A slide switch sits inside the back of a toy's head, and a child's thumb has to reach it. Heights are from the switch's face, in mm.

The switch's lever is 3 by 3, stands 5 high and slides 2.4 up and down. The head's wall lies from about 2.2 to 4.2 above the switch. Its opening is 9.4 long in the sliding direction and 6.7 wide.

The piece must not come out when a child picks at it, and it goes on before the head is closed. 200,000 a year.

Once the head is closed, the wall itself can hold the knob in, so it needs neither cement nor a snap. I put a flange on its foot, 9.2 mm wide against the 6.7 mm opening. It is 1.2 mm thick and stays inside, with room under the wall to slide.

The stem is 6.2 mm square, which leaves 1.6 mm at each end of the opening at mid-travel, more than the 1.2 that it moves. It stands 7.2 mm high. Three ridges on top bring it to 7.6, about 3.5 mm proud of the head. They run across the sliding direction, so the thumb doesn't slip.

A pocket 3.24 mm square and 4.9 mm deep slips over the lever. It also thins the solid middle of the moulding.

It is ABS, parted at the foot with the pocket on the core. The top edges are rounded by 0.6 mm for the thumb.

The part in CadQuery (millimetres):

```python
"""Switch knob. It slips over the switch's lever, and its flange keeps it inside the head."""

import cadquery as cq

DRAFT = 0.6
SWITCH_LEVER = 3
SWITCH_LEVER_H = 5
KNOB_W, KNOB_H, KNOB_FLANGE_W, KNOB_FLANGE_T, KNOB_RIDGE_PITCH = 6.2, 7.2, 9.2, 1.2, 1.7

pocket = SWITCH_LEVER / 2 + 0.12
knob = (
    cq.Workplane("XY")
    .placeSketch(cq.Sketch().rect(KNOB_W, KNOB_W).vertices().fillet(0.8))
    .extrude(KNOB_H, taper=DRAFT)
    .faces(">Z")
    .edges()
    .fillet(0.6)
)
ridges = (  # ridges for the thumb
    cq.Workplane("YZ", origin=(0, 0, KNOB_H - 0.2))
    .pushPoints([(k * KNOB_RIDGE_PITCH, 0) for k in (-1, 0, 1)])
    .circle(0.6)
    .extrude((KNOB_W - 2) / 2, both=True)
)
flange = cq.Workplane("XY").rect(KNOB_FLANGE_W, KNOB_W).extrude(KNOB_FLANGE_T)
lever = cq.Workplane("XY").rect(2 * pocket, 2 * pocket).extrude(SWITCH_LEVER_H - 0.1, taper=DRAFT)

result = knob.union(ridges).union(flange).cut(lever)
```
